- Ground contact at the end of a landing damper's rod, on a small rocket. Eight a year.
- Datum: the rod's shoulder, 12 mm across, facing down. Below it the rod has an M8 thread, 13 mm long.
- A return spring, 31 mm outside and 26 mm inside, pushes down on the foot and must stay centred. It is 17.5 mm long when solid.
- With the rod fully in, the spring's upper seat on the damper lies 28 mm above the datum, and a spigot inside the spring reaches down to 25 mm.
- Load: 2 kN straight up, on concrete, at 1 m/s.
- Outdoors, close to a rocket's exhaust.

The foot has three jobs: spread 2 kN on concrete, seat the spring and protect the rod's end. It is turned from 304 bar, which stands weather and heat without a coating.

The body is 26 mm across and 17 mm high. Its flat underside, 22 mm across less the 8 mm hole, presses the concrete with about 6 MPa. The rod's shoulder bears on the top face: 2000 N on 63 mm² is 32 MPa, so the thread doesn't carry the landing.

A 35 mm flange seats the spring, and a 25 mm spigot above it centres the coils with 0.5 mm a side. The seat lies 3 mm below the top face, which leaves the spring well over its solid length. The rod's end stops 4 mm above the ground, so only the foot wears.

The model, in CadQuery:

```python
"""Foot. z = 0 is its underside, on the ground; the datum, the rod's shoulder, bears on the top face at z = 17."""

import cadquery as cq

FOOT_D, FOOT_SEAT_D, FOOT_SEAT_Z, FOOT_SEAT_T, FOOT_SPIGOT_D, FOOT_H = 26, 35, 14, 3, 25, 17

FOOT_OUTSIDE = [(FOOT_D / 2 - 2, 0), (FOOT_D / 2, 2), (FOOT_D / 2, FOOT_SEAT_Z - FOOT_SEAT_T), (FOOT_SEAT_D / 2 - 0.5, FOOT_SEAT_Z - FOOT_SEAT_T), (FOOT_SEAT_D / 2, FOOT_SEAT_Z - FOOT_SEAT_T + 0.5)]
FOOT_SEAT = [(FOOT_SEAT_D / 2, FOOT_SEAT_Z), (FOOT_SPIGOT_D / 2, FOOT_SEAT_Z), (FOOT_SPIGOT_D / 2, FOOT_H - 1), (FOOT_SPIGOT_D / 2 - 1, FOOT_H)]
points = [(4, 0), *FOOT_OUTSIDE, *FOOT_SEAT, (4, FOOT_H)]

result = cq.Workplane("XZ").polyline(points).close().revolve(360, (0, 0), (0, 1))
```
